House a worm stage and carry the motor's front end. Datum: output axis Z, with z = 0 in the worm's plane; the worm axis runs along X, 28 mm below.

- Machine face at z 29: pilot 50 h7 x 3, four M5 x 10 on a 65 circle, from X.
- Output: bearing 35 x 10 from z 13, 0.3 shim, seal 24 x 5 from z 25. Wheel 48.5 across.
- Cover seats at z -21.5: disc 71.4, spigot 58 x 7.5, four M3 on 65 at 45 degrees.
- Motor stack's face at x 51: 56.4 square, corners on a 66.6 circle, M3 screws at z ±16.5, 25 above and below the worm axis.
- Inward from that face: space 50 across and 10 deep for windings, bearing 32 x 10 from 10, its retainer's three M3 on 40, seal 24 x 5 from 21, needle cup 11 x 9 from 71.

Peak loads are 880 N along the worm and 1.1 kN across the output bearing. It holds grease. 3,000 a year.

Two crossing axes must keep 28 mm between them, so I make gearbox and motor flange one piece. It is A356, gravity die cast: the metal round the crossing bores is thick, and it must be tight against grease. A core from behind forms the wheel's room and a slide from the motor's side forms the worm's, with 1 mm of stock on the seats and 1 degree of draft outside.

The drum is 77 mm over its flats. A rounded hump of 31 mm covers the worm's tunnel with at least 4.4 mm of metal. The needle cup's seat is blind, so grease has no way out there. It is reamed to 10.97 mm for a press fit.

All seats on the worm axis are bored from the motor's side in one set-up, and those on the output axis from behind in another, so each row is in line. Four ears, 3 mm high, centre the stack by its corners.

The part in build123d (millimetres):

```python
"""Gear case."""

import functools
import math
from build123d import *

WHEEL_AHEAD = 51          # output axis ahead of the stack's front face
CENTRES = 28              # worm axis to output axis
MOTOR_IN_CASE = Plane((WHEEL_AHEAD, -CENTRES, 0), x_dir=(0, 0, -1), z_dir=(1, 0, 0))
PITCH = {2: 0.4, 3: 0.5, 4: 0.7, 5: 0.8}
DRILL_ANGLE = 140
LEAD_IN = 0.5
THRUST_BEARING = (12, 32, 10, 18.4)       # 6201
OUTPUT_BEARING = (17, 35, 10, 22.8)       # 6003
TIP_BEARING = (7, 11, 9)                  # HK 0709, a needle cup with no inner ring
SEAL_D, SEAL_W = 24, 5                    # both lip seals, DIN 3760
FRAME, FRAME_CORNER_D = 56.4, 66.6
TIE_X = 16.5
TIE_Y = 25
TIES = [(x, y) for y in (TIE_Y, -TIE_Y) for x in (-TIE_X, TIE_X)]
COIL_ROOM_D = 51                          # in the case
RETAINER_Z, THRUST_PROUD = -10, 0.15      # the bearing stands proud, so that the retainer squeezes it
COIL_ROOM_Z = RETAINER_Z - THRUST_PROUD
THRUST_Z = RETAINER_Z - THRUST_BEARING[2]
WORM_SEAL_Z = THRUST_Z - 1 - SEAL_W
TIP_BEARING_Z = -80
TIP_Z = -80.7
RETAINER_PCD = 40
RETAINER_SCREWS = [90, 210, 330]
DRUM_D, DRUM_FLATS, DRUM_BLEND, DRAFT = 81, 77, 8, 1          # at the parting line
SEAM_H, SEAM_W = 0.15, 0.8                                    # the ridge that the parting leaves
FACE_Z, BACK_Z, BACK_EDGE_R = 29, -28.5, 1.5
PILOT_D, PILOT_H, SHAFT_HOLE = 50, 3, 19                      # pilot 50 h7
MOUNT_PCD, MOUNT_DEPTH = 65, 10                               # four M5
FLANGE_L, FLANGE_R, EAR_H, EAR_LEAD_IN, NECK_R = 28.5, 9.5, 3, 0.8, 2
FLANGE_W = FRAME + 0.3                                        # at the parting line
TIP_SEAT_D, TIP_DRILL = TIP_BEARING[1] - 0.03, 10.8           # reamed R6, for a needle cup in light metal
HUMP_D, HUMP_END = 31, -38.5                                  # over the worm
CAST_STOCK, CAST_R = 1, 1.6
WHEEL_ROOM_D, FLOOR_Z = 56, 13
TUNNEL_D = (22.2, 20.4)
OUTPUT_SHIM_T = 0.3                                           # sets the wheel's throat on the worm
OUTPUT_SEAT_Z, OUTPUT_SEAL_Z = FLOOR_Z + OUTPUT_BEARING[2] + OUTPUT_SHIM_T, 25
RECESS_D, COVER_Z, SPIGOT_D, SPIGOT_L = 72, -21.5, 58, 7.5
COVER_SCREWS = [45, 135, 225, 315]                            # on the mounting circle
M3_DEPTH = 7.5
UP, DOWN = (Align.CENTER, Align.CENTER, Align.MIN), (Align.CENTER, Align.CENTER, Align.MAX)


def tan(degrees):
    return math.tan(math.radians(degrees))


def polar(r, degrees):
    return (r * math.cos(math.radians(degrees)), r * math.sin(math.radians(degrees)))


def turned(*points, rounds=()):
    """A solid of revolution about z from its half section (r, z); rounds: (index of a corner, radius)."""
    with BuildPart(mode=Mode.PRIVATE) as solid:
        with BuildSketch(Plane.XZ) as section:
            Polygon(*points, align=None)
            for index, radius in rounds:
                fillet(section.vertices().sort_by_distance(points[index])[0], radius)
        revolve(axis=Axis.Z)
    return solid.part


def tap_drill_depth(d, depth):
    """Depth at full diameter of the hole under a blind thread."""
    return depth + 2 * PITCH[d]


def tapped(d, depth, mouth=0.2):
    """A countersunk blind thread that goes down from z = 0."""
    core, floor = (d - PITCH[d]) / 2, tap_drill_depth(d, depth)
    return turned((0, 0), (d / 2 + mouth, 0), (d / 2, -mouth), (d / 2, -depth), (core, -depth), (core, -floor), (0, -floor - core / tan(DRILL_ANGLE / 2)))


def seat(d, depth, lead_in=LEAD_IN):
    """A bore with a lead-in that goes down from z = 0."""
    return turned((0, 0), (d / 2 + lead_in, 0), (d / 2, -lead_in), (d / 2, -depth), (0, -depth))


def meeting(part, a, b):
    """The edges of part along which the solids a and b meet, above the parting."""
    return [e for e in part.edges() if e.center().Z > 0.1 and all(s.shell().distance_to(e @ 0.5) < 1e-4 for s in (a, b))]


def drum_outline(inset=0.0):
    with BuildSketch(mode=Mode.PRIVATE) as outline:
        Circle(DRUM_D / 2 - inset)
        Rectangle(DRUM_FLATS - 2 * inset, DRUM_FLATS - 2 * inset, mode=Mode.INTERSECT)
        fillet([v for v in outline.vertices() if abs(v.Y) > 1], DRUM_BLEND)
    return outline.sketch


@functools.cache
def case_half():
    """Drum, motor flange and worm hump on one side of the parting line, with their draft."""
    ridge, edge = FLANGE_W / 2, FLANGE_W / 2 - FRAME / 2 * tan(DRAFT)
    with BuildPart(mode=Mode.PRIVATE) as drum:
        extrude(drum_outline(), amount=FACE_Z + CAST_STOCK + 0.5, taper=DRAFT)
    with BuildPart(mode=Mode.PRIVATE) as flange:
        with BuildSketch(Plane.YZ.offset(WHEEL_AHEAD + EAR_H)) as section:
            with Locations((-CENTRES, 0)):
                Polygon((ridge, 0), (edge, FRAME / 2), (-edge, FRAME / 2), (-ridge, 0), align=None)
            fillet(section.vertices().group_by(Axis.Y)[-1], FLANGE_R)
        extrude(amount=-2 * FLANGE_L)
        split(bisect_by=Plane((WHEEL_AHEAD - FLANGE_L, 0, 0), z_dir=(1, 0, -tan(DRAFT))))
        fillet([e for e in flange.faces().sort_by(Axis.X)[0].edges() if e.center().Z > 0.1], 4)
    with BuildPart(mode=Mode.PRIVATE) as hump:
        with BuildSketch() as section:
            with Locations((0, -CENTRES)):
                Polygon((HUMP_END, 0), (HUMP_END + 1, -HUMP_D / 2), (30, -HUMP_D / 2), (30, 0), align=None)
            fillet(section.vertices().sort_by(Axis.X)[1], 4)
        revolve(axis=Axis((0, -CENTRES, 0), (1, 0, 0)), revolution_arc=-180)
    with BuildPart(mode=Mode.PRIVATE) as half:
        add(drum.part)
        for limb in (flange.part, hump.part):
            before = half.part
            add(limb)
            fillet(meeting(half.part, before, limb), NECK_R)
    return half.part


def wheel_room():
    """What the die's core forms from behind, with stock on the seats."""
    recess, mouth = RECESS_D / 2 - CAST_STOCK, COVER_Z - CAST_STOCK
    bearing, seal = OUTPUT_BEARING[1] / 2 - CAST_STOCK, SEAL_D / 2 - CAST_STOCK
    shoulder, lip = OUTPUT_SEAT_Z - CAST_STOCK, OUTPUT_SEAL_Z + SEAL_W - CAST_STOCK
    return turned((0, BACK_Z - 2), (recess + 0.3, BACK_Z - 2), (recess, mouth), (WHEEL_ROOM_D / 2, mouth), (WHEEL_ROOM_D / 2 - 1.2, FLOOR_Z),
                  (bearing, FLOOR_Z), (bearing - 0.4, shoulder), (seal, shoulder), (seal - 0.25, lip), (0, lip), rounds=[(4, 3), *[(k, CAST_R) for k in (2, 6, 8)]])


def worm_room():
    """What the die's slide forms from the motor's side, in the motor's frame."""
    room, bearing, tip = COIL_ROOM_D / 2 - CAST_STOCK, THRUST_BEARING[1] / 2 - CAST_STOCK, TIP_BEARING[1] / 2 - CAST_STOCK
    floor, shoulder, seat_z = COIL_ROOM_Z + CAST_STOCK, THRUST_Z + CAST_STOCK, TIP_BEARING_Z + TIP_BEARING[2]
    return turned((0, EAR_H + 1), (room + 0.2, EAR_H + 1), (room - 0.3, floor), (bearing, floor), (bearing - 0.4, shoulder), (TUNNEL_D[0] / 2, shoulder),
                  (TUNNEL_D[1] / 2, seat_z + 5.2), (tip, seat_z - 0.5), (tip - 0.4, TIP_Z - 3), (0, TIP_Z - 3), rounds=[(k, CAST_R) for k in (2, 4, 6, 8)])


@functools.cache
def case_casting():
    """The gear case as it leaves the die."""
    with BuildPart(mode=Mode.PRIVATE) as rounded:
        extrude(Plane.XY.offset(BACK_Z) * drum_outline(0.35), amount=10)
        fillet(rounded.edges().group_by(Axis.Z)[0], BACK_EDGE_R)
    with BuildPart(mode=Mode.PRIVATE) as back_edge:
        with Locations((0, 0, BACK_Z + BACK_EDGE_R)):
            Box(2 * DRUM_D, 2 * DRUM_D, 10, align=DOWN)
        with Locations((WHEEL_AHEAD, -CENTRES, BACK_Z)):
            Box(2 * FLANGE_L + 1, FRAME, 10, align=UP, mode=Mode.SUBTRACT)
        add(rounded.part, mode=Mode.SUBTRACT)
    with BuildPart(mode=Mode.PRIVATE) as casting:
        add(case_half())
        for z, out in ((0, SEAM_H), (SEAM_W / 2, -0.05)):
            with BuildSketch(Plane.XY.offset(z)):
                add(drum_outline(-out))
        loft(ruled=True)
        for z, out in ((0, SEAM_H), (SEAM_W / 2, -0.05)):      # the seam runs on over the motor flange
            with BuildSketch(Plane.XY.offset(z)):
                with Locations((WHEEL_AHEAD + EAR_H, -CENTRES)):
                    Rectangle(FLANGE_L - 2, FLANGE_W + 2 * out, align=(Align.MAX, Align.CENTER))
        loft(ruled=True)
        mirror(about=Plane.XY)
        add(back_edge.part, mode=Mode.SUBTRACT)
        pilot, face, top = PILOT_D / 2 + CAST_STOCK, FACE_Z + CAST_STOCK + 0.5, FACE_Z + PILOT_H + CAST_STOCK
        add(turned((0, FACE_Z), (pilot + 3, FACE_Z), (pilot + 3, face), (pilot + 0.2, face), (pilot, top), (0, top), rounds=[(3, CAST_R)]))
        add(wheel_room(), mode=Mode.SUBTRACT)
        add(MOTOR_IN_CASE * worm_room(), mode=Mode.SUBTRACT)
    return casting.part


top = FACE_Z + PILOT_H
with BuildPart() as case:
    add(case_casting())
    # mounting face, pilot and four M5
    add(turned((PILOT_D / 2, FACE_Z), (DRUM_D, FACE_Z), (DRUM_D, top + 5), (0, top + 5), (0, top), (PILOT_D / 2 - LEAD_IN, top), (PILOT_D / 2, top - LEAD_IN)), mode=Mode.SUBTRACT)
    with Locations((0, 0, top)):
        Cylinder(SHAFT_HOLE / 2, PILOT_H + 2, align=DOWN, mode=Mode.SUBTRACT)
    with Locations((0, 0, FACE_Z)), PolarLocations(MOUNT_PCD / 2, 4):
        add(tapped(5, MOUNT_DEPTH, mouth=0.5), mode=Mode.SUBTRACT)
    # from behind: the cover's recess and bore, the seats of bearing and seal
    with Locations((0, 0, COVER_Z)):
        Cylinder(RECESS_D / 2, 10, align=DOWN, mode=Mode.SUBTRACT)
    for z, bore in ((COVER_Z, seat(SPIGOT_D, SPIGOT_L + 0.5, EAR_LEAD_IN)), (FLOOR_Z, seat(OUTPUT_BEARING[1], OUTPUT_SEAT_Z - FLOOR_Z)),
                    (OUTPUT_SEAT_Z, seat(SEAL_D, OUTPUT_SEAL_Z + SEAL_W - OUTPUT_SEAT_Z))):
        with Locations(Location((0, 0, z), (180, 0, 0))):
            add(bore, mode=Mode.SUBTRACT)
    with Locations(*[Location((*polar(MOUNT_PCD / 2, a), COVER_Z), (180, 0, 0)) for a in COVER_SCREWS]):
        add(tapped(3, M3_DEPTH), mode=Mode.SUBTRACT)
    # from the motor's side: the stack's seat between the ears, the coils' room, three seats in line
    for z, bore in ((EAR_H, seat(FRAME_CORNER_D, EAR_H, EAR_LEAD_IN)), (0, seat(COIL_ROOM_D, -COIL_ROOM_Z, 0.2)), (COIL_ROOM_Z, seat(THRUST_BEARING[1], COIL_ROOM_Z - THRUST_Z)),
                    (THRUST_Z, seat(SEAL_D, THRUST_Z - WORM_SEAL_Z)), (TIP_BEARING_Z + 12, seat(TIP_SEAT_D, 12)), (TIP_BEARING_Z + 12, seat(TIP_DRILL, 13))):
        with Locations(MOTOR_IN_CASE.offset(z)):
            add(bore, mode=Mode.SUBTRACT)
    with Locations(MOTOR_IN_CASE), Locations(*TIES, *[(*polar(RETAINER_PCD / 2, a), COIL_ROOM_Z) for a in RETAINER_SCREWS]):
        add(tapped(3, M3_DEPTH), mode=Mode.SUBTRACT)

result = case.part
```
